Moist exhaust gas from a bioreactor rises through this base into an upright condenser, and the condensed water runs back down the same way. Heights count from the lid's top: the lid is 14 mm thick with a 12.2 mm hole, and its top has a recess 15.9 mm wide and 1.2 mm deep for an O-ring; the gas tube (22 mm outside, 1 mm wall) starts at 28 mm, and the water jacket round it (32 mm outside, 1.5 mm wall) starts at 24 mm. Side hoses leave no room to turn the condenser once it is in place, and one may pull sideways with 25 N at 110 mm; the jacket holds water at 2 bar, the gas side is steamed at 121 °C, and 150 are needed a year.

Since the condenser cannot be screwed in, the foot drops through the hole and a nut holds it from below. Its 12 mm shank reaches 21 mm down, enough for the lid and a thin M12 × 1 nut.

Above the lid, a 20 mm collar covers the seal recess. Two flats, 18 mm apart, take a spanner that stops it turning, and the 12 mm between collar and jacket gives the spanner room.

At the top a 28.9 mm disc, 6 mm thick, fits inside the jacket, and a recess 2 mm deep holds the gas tube. Both are welded, so this disc closes the water space. A cone narrows from 20 to 8 mm and leads the condensate into the bore without a ledge.

The neck is 15 mm across, so the threaded shank is the weakest section. Even if the hose's pull bent it at the nut, 25 × 124 = 3,100 N mm would make only about 36 MPa. The piece is turned from 316L, which suits the wet gas and the welds.

CAD program (FreeCAD, mm):

```python
"""Condenser foot."""

import FreeCAD as App
import Part
from FreeCAD import Vector

GLAND_THREAD = (12, 1)
WELD_SOCKET = 2
SHELL_D = 32
SHELL_WALL = 1.5
SHELL_Z = 24
CORE_D = 22
CORE_Z = 28
FOOT_BORE = 8
FOOT_FLATS = 18
FOOT_COLLAR = 12
FOOT_IN = 21
TUBE_WALL = 1


def turned(*corners):
    """Revolves a profile of (diameter, z) corners about z; a third number chamfers that corner."""
    spots, points = [Vector(c[0] / 2, 0, c[1]) for c in corners], []
    for k, (spot, corner) in enumerate(zip(spots, corners)):
        if corner[2:]:
            for n in (spots[k - 1], spots[(k + 1) % len(spots)]):
                points.append(spot + (n - spot).normalize() * corner[2])
        else:
            points.append(spot)
    profile = Part.Face(Part.makePolygon(points + points[:1]))
    return profile.revolve(Vector(0, 0, 0), Vector(0, 0, 1), 360)


disc, top = SHELL_D - 2 * SHELL_WALL - 0.1, CORE_Z + WELD_SOCKET
foot = turned((FOOT_BORE, SHELL_Z), (CORE_D - 2 * TUBE_WALL, CORE_Z), (CORE_D + 0.1, CORE_Z), (CORE_D + 0.1, top), (disc, top),
              (disc, SHELL_Z), (15, SHELL_Z), (15, FOOT_COLLAR), (20, FOOT_COLLAR), (20, 0), (GLAND_THREAD[0], 0), (GLAND_THREAD[0], -FOOT_IN, 0.7), (FOOT_BORE, -FOOT_IN))
for x in (-FOOT_FLATS / 2 - 4, FOOT_FLATS / 2):
    foot = foot.cut(Part.makeBox(4, 20, FOOT_COLLAR, Vector(x, -10, 0)))

result = foot
Part.show(result)
```
